A tilting boom's trunnion runs in a ball bearing, and a nut outside has to clamp the inner ring. Something must fill the space between them. Zero is the bearing's outer face, counting outward.

The bearing is 15 × 28 × 7 mm, with an inner ring 19 mm across. It sits in a fixed upright whose outer face is at 2.5 mm, with a 24 mm hole in front of the bearing. The trunnion has a narrow relief first; its M12 thread begins at 3.9 mm and ends at 19. The nut is 18 mm across flats and 10.8 mm high, and should have its full thread.

Your part turns with the boom, up to 176 degrees, while the upright stands still. It passes on 50 N of side load besides the nut's clamping. Dry soil trickles down the outside and should not get at the bearing's seal. Two a year.

A plain spacer would do for the clamping, but it would leave the 24 mm hole open to the soil. So I give it a rim, and turn both as one piece from 6061.

It is 6 mm long. The nut then starts 2 mm past the beginning of the thread, and its whole height still lies on it. The 12.2 mm bore slips over the thread.

The inner end is 18 mm across, less than the inner ring's 19, so the clamping never touches the seal or the outer ring. It reaches through the upright's hole with 3 mm of room all round.

Outside, a rim 32 mm across and 3 thick covers the hole by 4 mm on every side. It runs 0.5 mm off the upright: close enough to turn coarse soil away, and free of rubbing as the boom tilts. It also gives the nut a full seat.

The rim alone would not keep the seal clean: grains finer than 0.5 mm fall into the gap from above and would reach it. So I fit a felt ring with the collar, cut from 3 mm sheet with a 17.5 mm bore and 24.2 mm across. It goes round the 18 mm end, sits in the upright's hole and fills the 3 mm between bearing and rim. Its width of 3.35 mm is squeezed into the 3 mm of room, so it lies tight on both collar and hole. Slip it on the collar before the collar goes in, or its edge may be pinched against the inner ring. The felt is a piece of its own, and the model shows only the collar.

The model, in FreeCAD:

```python
"""Idler collar."""

import FreeCAD as App
import Part
from FreeCAD import Vector

T64 = 6.35
T95 = 9.53
YOKE_HALF = 97
BOOM_IN = 70
BOOM_OUT = BOOM_IN + T64
IDLER_RACE = (15, 28, 7)
IDLER_LAND = 18
IDLER_GAP = YOKE_HALF - T95 - BOOM_OUT

IDLER_NUT_Z = IDLER_GAP + T95 + 3.5

length = IDLER_NUT_Z - IDLER_GAP - IDLER_RACE[2]
# A felt ring, 17.5 x 24.2 x 3, goes round the inner end and keeps fine soil from the bearing; it is a piece of its own, and left out
land = Part.makeCylinder(IDLER_LAND / 2, length - 3)
land = land.makeChamfer(0.3, [e for e in land.Edges if e.BoundBox.ZMax < 0.01])

flange = Part.makeCylinder(32 / 2, 3, Vector(0, 0, length - 3))
flange = flange.makeChamfer(0.5, [e for e in flange.Edges if e.BoundBox.ZMin > length - 0.01])

bore = Part.makeCylinder(12.2 / 2, length + 2, Vector(0, 0, -1))
collar = land.fuse(flange).cut(bore).removeSplitter()

result = collar
Part.show(result)
```
